In a compact gearbox, one intermediate gear has no axle of its own. It turns loosely on the 5.4 mm output shaft, at 750 rpm while the shaft does 200 rpm the same way. Heights are measured from the housing's joint.

- Driven by a 9-tooth pinion, profile shift +0.35, from -2.8 to +2.8 mm, at 4:1.
- Drives a 28-tooth wheel, profile shift +0.1, from 2.9 to 4.5 mm, at 1.75:1.

Both are of module 0.5 and turn on a parallel axis 11.25 mm away.

The gear rests on a boss at -1.1 mm. A wheel fixed to the shaft begins at 5.1 mm. Teeth of a crown gear pass below at -1.6 mm, and the housing wall is 9.9 mm from the shaft's axis. Two dowel bosses in the housing's corners come nearer, to 9.55 mm from that axis, and stand beside the gear at every height. The shaft has 0.15 mm of play in the housing, on the diameter.

The torque is 21 mN m when the drive stalls. It runs in grease; 10,000 pieces a year.

The ratios give 36 teeth for the wheel and 28 / 1.75 = 16 for the pinion.

Nine and 36 teeth of module 0.5 sit exactly 11.25 mm apart, so the wheel takes a shift of -0.35 to cancel its partner's. Sixteen and 28 teeth would sit at 11.0 mm. A shift of +0.4 on the pinion, with its partner's +0.1, makes up the missing 0.25 mm. It also lifts the pinion's root circle to 7.15 mm, which leaves 0.8 mm of wall over the 5.55 mm bore.

The wheel is 2 mm thick and 18.65 mm across, with about 0.6 mm to the housing wall and 0.2 mm to the dowel bosses. The bore's play and the shaft's own let it shift by 0.075 mm each, 0.15 mm in all, so it clears them. The pinion runs from 1 to 4.9 mm and covers its partner's whole face. End play is 0.1 mm below and 0.2 mm above.

It is moulded in acetal. At stall the pinion's teeth carry 21 / 4 = 5.3 N over 1.6 mm of face, or about 19 MPa.

The model, in build123d:

```python
"""Second gear."""

from math import acos, cos, pi, radians, sin, tan
from build123d import *

RUN = 0.15
SHAFT_D = 5.4
MODULE, PRESSURE_ANGLE, BACKLASH = 0.5, 20, 0.1
SECOND_WHEEL, SECOND_PINION = (36, -0.35, 18.65, -1, 1), (16, 0.4, 9.3, 1, 4.9)


def teeth(gear):
    """An involute wheel's section on its lower face, with a tooth on +x."""
    count, shift, tip_d, low, _ = gear
    alpha = radians(PRESSURE_ANGLE)
    pitch_r = MODULE * count / 2
    base_r, root_r, tip_r = pitch_r * cos(alpha), pitch_r + MODULE * (shift - 1.25), tip_d / 2
    thickness = MODULE * (pi / 2 + 2 * shift * tan(alpha)) - BACKLASH / 2

    def flank(tooth, side, radius):
        roll = acos(min(1, base_r / radius))
        angle = 2 * pi * tooth / count + side * (thickness / (2 * pitch_r) + tan(alpha) - alpha - tan(roll) + roll)
        return radius * cos(angle), radius * sin(angle)

    radii = (root_r, (root_r + tip_r) / 2, tip_r)
    edges = []
    for k in range(count):
        edges += [
            Edge.make_three_point_arc(*[flank(k, -1, r) for r in radii]),
            Edge.make_line(flank(k, -1, tip_r), flank(k, 1, tip_r)),
            Edge.make_three_point_arc(*[flank(k, 1, r) for r in radii[::-1]]),
            Edge.make_line(flank(k, 1, root_r), flank(k + 1, -1, root_r)),
        ]
    return Plane.XY.offset(low) * Face(Wire(edges))


def face_width(gear):
    return gear[4] - gear[3]


wheel = SECOND_WHEEL
pinion = SECOND_PINION
bore = SHAFT_D + RUN

with BuildPart() as gear:
    extrude(teeth(wheel), amount=face_width(wheel))
    extrude(teeth(pinion), amount=face_width(pinion))
    Hole(bore / 2)

result = gear.part
```
